We need the piece that joins a stacking tray to its pneumatic lift, 40 a year. Datum: the lift axis, at the tray's underside; y points to the back.

- Above: a 10 mm laminate tray weighing 44 N, its centre 135 mm behind the axis. The pile adds 50 N, about 300 mm behind. The tray has a slot from x = -34 to -18.
- Below, on the axis: a piston rod with an M10 x 1.25 thread, whose end is 19 mm under the tray. A thin nut locks it from beneath.
- Two 16 mm guide rods at x = ±68, each tapped M8 in its upper end.
- When the lift is down, a fixed bar lies 57 mm under the tray. Keep 25 mm free above it for fingers.
- Nothing may stand above the tray's underside.

The fixed bar and the finger gap leave 32 mm of height, and I use all of it. The part is a plain block of 6061 aluminium, 170 x 80 x 32, sawn from flat bar, then drilled, tapped and tumbled.

The centre hole is tapped right through for the piston rod, which engages 13 mm. The guide rods butt against the underside and are drawn up by M8 screws, countersunk so that the tray lies flat over them.

Tray and pile pull backward with 50 × 300 + 44 × 135 = 21 N m. Four M6 holes take the tray, at x = ±50 to stay clear of its slot and at y = ±28. About the block's rear edge 50 × 260 + 44 × 95 = 17 N m remain, and the front pair, 68 mm away, takes about 125 N per screw. Their threads are 14 mm deep.

The model, in FreeCAD:

```python
"""Tray carrier. Its origin is on the lift axis at the block's underside, 32 below the tray's underside; y points to the back."""

import FreeCAD as App
import Part
from FreeCAD import Vector

UP = Vector(0, 0, 1)
DOWN = Vector(0, 0, -1)
CLEAR = {3: 3.4, 4: 4.5, 5: 5.5, 6: 6.6, 8: 9, 10: 11}
SINK = 2.24  # ISO 10642 head, in diameters
LIFT_RODS = (-68, 68)
CARRIER_H = 32
TRAY_SCREWS = [(x, y) for x in (-50, 50) for y in (-28, 28)]


def drill(shape, d, depth, way, *points, sink=0):
    for point in points:
        shape = shape.cut(Part.makeCylinder(d / 2, depth, point, way))
        if sink:
            shape = shape.cut(Part.makeCone(sink / 2, d / 2, (sink - d) / 2, point, way))
    return shape


def countersink(shape, thread, depth, way, *points):
    return drill(shape, CLEAR[thread], depth, way, *points, sink=round(SINK * thread + 0.05, 1))


def level(points, z):
    return [Vector(x, y, z) for x, y in points]


part = Part.makeBox(170, 80, CARRIER_H, Vector(-85, -40, 0))
part = drill(part, 10, CARRIER_H, UP, Vector(0, 0, 0))  # M10 x 1.25
part = countersink(part, 8, CARRIER_H, DOWN, *[Vector(x, 0, CARRIER_H) for x in LIFT_RODS])
part = drill(part, 6, 14, DOWN, *level(TRAY_SCREWS, CARRIER_H))

result = part
Part.show(result)
```
